Motor leads leave a robot joint's winding through a window in an aluminium plate, and this piece keeps the metal edge off their insulation. The window is a slot with round ends, 11.6 × 4.6 mm and 4.8 mm deep, but 6.6 mm deep at one end (-Y in the program), where it cuts 1 mm into a post that carries the circuit board; three leads of 1.4 mm and two of 0.7 mm pass it, and their plugs, 9.0 × 1.6 mm and 3.0 × 2.4 mm in section, have to be threaded through after it is fitted. The winding starts 2.5 mm in front of the plate and may reach 100 °C, the circuit board lies 1.8 mm behind it, and 1,000 joints a year each use one.

Heat from the winding points to silicone, pressed in a two-part mould that parts under the lip.

The wall is 0.9 mm round an opening of 10 × 3 mm, which the window squeezes to about 9.8 × 2.8 mm. The larger plug goes through with 0.3 mm to spare in length at its corners; the smaller one follows beside the leads already there. The body is 0.1 mm oversize all round, so it grips the window without glue. It is 4.8 mm long, as the plate is thick, except at the post. There a 4.8 mm body would end 1.8 mm short and leave a bare edge that the leads can rub on, so the half-round end at -Y is 6.6 mm long, and both metal edges are covered all round. This end comes level with the board's near face; the board's slot for the leads lies behind it, so it has room. The grommet must go in with its long end at the post, or the edge there stays bare.

A lip on the winding side, 0.8 mm thick and 0.5 mm wider than the window all round, stops the grommet from being drawn through when the leads are pulled towards the board. It leaves 1.7 mm to the winding.

The part in FreeCAD (millimetres):

```python
"""Grommet. Lines the window of the rear plate; its lip lies on z = 0"""

import FreeCAD as App
import Part
from FreeCAD import Vector

Z_HEAT_FACE = 9
Z_POST = 7.2  # the post's end, toward the board
Z_SHIELD = 13.8
WINDOW_L = 11.6
WINDOW_W = 4.6
GROMMET_WALL, GROMMET_LIP = 0.8, 0.5


def slot(length, width):
    """Slot face on z = 0, long along Y, from its overall sizes"""
    r = width / 2
    c = length / 2 - r
    return Part.Face(Part.Wire([
        Part.Arc(Vector(r, c, 0), Vector(0, c + r, 0), Vector(-r, c, 0)).toShape(),
        Part.LineSegment(Vector(-r, c, 0), Vector(-r, -c, 0)).toShape(),
        Part.Arc(Vector(-r, -c, 0), Vector(0, -c - r, 0), Vector(r, -c, 0)).toShape(),
        Part.LineSegment(Vector(r, -c, 0), Vector(r, c, 0)).toShape(),
    ]))


parts = []
for grow, length in ((0.1, Z_HEAT_FACE - Z_SHIELD), (GROMMET_LIP, GROMMET_WALL)):
    outer = slot(WINDOW_L + 2 * grow, WINDOW_W + 2 * grow)
    inner = slot(WINDOW_L - 2 * GROMMET_WALL, WINDOW_W - 2 * GROMMET_WALL)
    direction = Vector(0, 0, length)
    parts.append(outer.extrude(direction).cut(inner.extrude(direction)))

# the half-round end at -Y goes on along the post
y = (WINDOW_W - WINDOW_L) / 2
z = Z_HEAT_FACE - Z_SHIELD
ro = WINDOW_W / 2 + 0.1
ri = WINDOW_W / 2 - GROMMET_WALL
half_ring = Part.Face(Part.Wire([
    Part.Arc(Vector(-ro, y, z), Vector(0, y - ro, z), Vector(ro, y, z)).toShape(),
    Part.LineSegment(Vector(ro, y, z), Vector(ri, y, z)).toShape(),
    Part.Arc(Vector(ri, y, z), Vector(0, y - ri, z), Vector(-ri, y, z)).toShape(),
    Part.LineSegment(Vector(-ri, y, z), Vector(-ro, y, z)).toShape(),
]))
parts.append(half_ring.extrude(Vector(0, 0, Z_POST - Z_HEAT_FACE)))

result = parts[0].multiFuse(parts[1:]).removeSplitter()
Part.show(result)
```
